This piece holds a camera in the nose of a small racing drone and finishes the opening round the lens. Take the nose's outer face as the datum, on the line of sight. The nose is ABS, 1.7 mm thick, with a conical seat that narrows from 11.0 mm at the face to 9.3 mm at the back. The camera's round barrel is 7.2 mm across and runs from 3.0 mm behind the face to 0.5 mm in front of it. Behind the barrel is a holder 8 mm square. The lens must not touch a flat wall in a nose-first crash, and the blow, up to 1 J, must not push the bracket inward. A failed camera should be replaceable. 100,000 a year.

The nose is ABS, so I mould the ring in ABS too, and one cement joins both. Its outside follows the seat's cone with a 0.06 mm gap for cement. A blow from the front wedges the ring into the nose instead of shearing the joint.

The bore is 7.32 mm, which leaves the same small gap round the barrel, and the ring's back face meets the camera's square holder at 3.0 mm. Dabs of silicone hold the camera, and they peel off for a change. In front the ring stands 0.8 mm out, 0.3 mm beyond the barrel, so a flat wall meets plastic first.

Over the outer 0.6 mm of the seat the ring goes straight, at 10.3 mm. This leaves a narrow, even groove round the bezel, where a flush joint would show every error. All faces are turned shapes that part in a plain two-plate mould.

The model, in build123d:

```python
"""Camera bracket."""

import functools
from build123d import *

BEZEL_D, BEZEL_T, BEZEL_RING_D, BARREL_D = 10.9, 0.35, 9.2, 7.2
NOSE_WALL, BRACKET_D, BRACKET_L, GLUE_GAP = 1.7, 9.2, 3, 0.06
BEZEL_SUNK = 0.6  # depth of the seam round the bezel
BEZEL_RIM_R = (BEZEL_D - (BEZEL_D - BRACKET_D) * BEZEL_SUNK / NOSE_WALL) / 2


@functools.cache
def make_camera_bracket():
    """Bezel that carries the camera in the nose; z is the line of sight."""
    with BuildPart() as bracket:
        with BuildSketch(Plane.XZ):
            bore = BARREL_D / 2 + GLUE_GAP
            Polygon((bore + 0.2, -BRACKET_L), (BRACKET_D / 2 - 0.1, -BRACKET_L), (BRACKET_D / 2, -NOSE_WALL), (BEZEL_RIM_R, -BEZEL_SUNK), (BEZEL_RIM_R, BEZEL_T),
                    (BEZEL_RING_D / 2, BEZEL_T), (BEZEL_RING_D / 2 - 0.3, 0.8), (bore, 0.8), (bore, 0.3 - BRACKET_L), align=None)
        revolve()
    return bracket.part


result = make_camera_bracket()
```
